Background: the rear end of a ball screw nut carries a soft wiper and a plastic ball deflector, and both must be kept in place. This part does it. It has to pass through the slide's bore when the nut is fitted.

Requirements, from the nut's end face and axis:
- Slide bore: 45 mm.
- Wiper rim: 32.4 mm across, in a 32.5 mm recess. It stands 0.4 mm proud and must be pressed flush.
- Wiper collar: 27.7 mm across and 8.8 mm high; it needs cover but must stay free.
- Deflector: flush with the face, reaching 21 mm from the axis.
- Four M2 threads, 5.8 mm deep, on a 38 mm circle, the first at -14°.
- Room along the axis: 12 mm.
- Oil, grease and dust, -10 to 70 °C.
- 5,000 a year.

Clamping a soft rim takes little force, so a moulded acetal ring is enough, and acetal stands the grease. It is 44.4 mm across, 0.3 mm a side inside the slide's bore.

A skirt with a 30.4 mm bore presses the outer 1 mm of the wiper's rim and bears on the face beyond, which sets the squeeze. It also covers the deflector. The ring stands 9 mm high, just over the wiper's collar, and its 28.2 mm opening leaves the collar 0.25 mm a side.

The flange part is 5.5 mm thick, so an M2 x 10 screw reaches 4.5 mm into the thread without bottoming. The raised boss is 33.4 mm across and leaves room for 4 mm screw heads.

Solid, that section would sink. I core it from behind, which leaves a skirt and an outer wall about 2 mm thick and posts 4.6 mm wide round the screws. The walls have 1° of draft.

The model, in CadQuery:

```python
"""Rear holder."""

from math import radians, tan
import cadquery as cq

HOLDER_H, HOLDER_BORE, HOLDER_ROUND, HOLDER_CLOCK = 9, 28.2, 0.6, -14
REAR_D, REAR_RING_H = 44.4, 5.5
REAR_BOSS_D, REAR_CIRCLE = 33.4, 38
WALL, DRAFT, ROOT_R = 2, 1, 0.6
SKIRT_BORE, SKIRT_D, POST_W = 30.4, 34.8, 4.6
FIX_HOLE_D = 2.4
SCREWS = 4
outer_d = REAR_D
ring_h = REAR_RING_H
boss_d = REAR_BOSS_D
circle = REAR_CIRCLE

lean, lip_z = tan(radians(DRAFT)), HOLDER_H - WALL

pocket = (
    cq.Sketch()
    .push([((SKIRT_D + outer_d) / 4 - WALL / 2, (ring_h - WALL) / 2)])
    .trapezoid((outer_d - SKIRT_D) / 2 - WALL, ring_h - WALL, 90 - DRAFT)
    .reset()
    .vertices(">Y")
    .fillet(ROOT_R)
    .reset()
)
posts = (
    cq.Workplane("XY")
    .polarArray(circle / 2, HOLDER_CLOCK, 360, SCREWS)
    .rect(2 * POST_W, POST_W)
    .extrude(ring_h, taper=-DRAFT)
)
coring = (
    cq.Workplane("XZ")
    .placeSketch(pocket)
    .revolve(360, (0, 0, 0), (0, 1, 0))
    .cut(posts)
)

section = cq.Sketch().polygon([
    (SKIRT_BORE / 2, 0), (outer_d / 2, 0), (outer_d / 2 - ring_h * lean, ring_h), (boss_d / 2, ring_h),
    (boss_d / 2 - (HOLDER_H - ring_h) * lean, HOLDER_H), (HOLDER_BORE / 2, HOLDER_H),
    (HOLDER_BORE / 2 + WALL * lean, lip_z), (SKIRT_BORE / 2 - lip_z * lean, lip_z),
    (SKIRT_BORE / 2, 0),
])
for d, z, radius in ((outer_d, ring_h, HOLDER_ROUND), (boss_d, HOLDER_H, HOLDER_ROUND),
                     (boss_d, ring_h, ROOT_R / 2), (SKIRT_BORE, lip_z, ROOT_R)):
    section = (
        section.reset()
        .vertices(cq.selectors.NearestToPointSelector((d / 2, z, 0)))
        .fillet(radius)
        .reset()
    )

fix_holes = (
    cq.Workplane("XY")
    .polarArray(circle / 2, HOLDER_CLOCK, 360, SCREWS)
    .circle(FIX_HOLE_D / 2 + ring_h * lean / 2)
    .extrude(ring_h, taper=DRAFT / 2)
)
ring = (
    cq.Workplane("XZ")
    .placeSketch(section)
    .revolve(360, (0, 0, 0), (0, 1, 0))
    .cut(coring)
    .cut(fix_holes)
)

result = ring
```
